Where a deck meets the middle of a satellite's side wall, the wall's 15 mm honeycomb core would crush under the screws. This part takes its place there, between two 0.5 mm skins. Measured along the deck from the wall's centre, seven M4 screws pass through at 75 mm pitch, from −225 to 225 mm, and two 6 mm shear pins at ±112.5 mm. All lie on one line. A pin can carry 5.5 kN along the wall at launch, square to that line. The side wall's edge members begin 285 mm from the centre. Four are needed a year.

A solid bar as deep as the core lets the screws pull wall and deck together without crushing anything. It is sawn from 6061-T6 flat bar, 15 x 15 mm and 470 mm long, which leaves 10 mm beyond each end screw.

The pins set the load. A 6 mm pin in 15 mm of metal bears on 90 mm², so 5.5 kN gives 61 MPa. Beside each pin hole 4.5 mm of metal remains. Two shear planes of 4.5 x 15 mm then see 41 MPa, which the alloy takes easily.

The seven screw holes are 4.5 mm clearance holes, drilled in a jig, so they forgive small errors. The pin holes can't, because a loose pin carries nothing until the wall has slipped. They are reamed to 6 mm together with the deck.

CAD program (FreeCAD, mm):

```python
"""Side strip."""

import FreeCAD as App
import Part
from FreeCAD import Vector

CLEAR = {3: 3.4, 4: 4.5, 5: 5.5, 6: 6.6, 8: 9, 10: 11, 12: 13.5}  # ISO 273 medium
WALL_CORE = 15
STRIP = 15  # width of the bar bonded into the panel
SIDE_STRIP = 470
SIDE_ROW = [75 * k for k in range(-3, 4)]  # screws of an x panel along each deck
SHEAR_PIN = (6, 28)
SIDE_PINS = (-112.5, 112.5)


def screw_ways(spots):
    return [Part.makeCylinder(CLEAR[4] / 2, WALL_CORE, Vector(x, 0, 0)) for x in spots]


def pin_ways(spots):
    return [Part.makeCylinder(SHEAR_PIN[0] / 2, WALL_CORE, Vector(x, 0, 0)) for x in spots]


bar = Part.makeBox(SIDE_STRIP, STRIP, WALL_CORE, Vector(-SIDE_STRIP / 2, -STRIP / 2, 0))
bar = bar.cut(screw_ways(SIDE_ROW) + pin_ways(SIDE_PINS))

result = bar
Part.show(result)
```
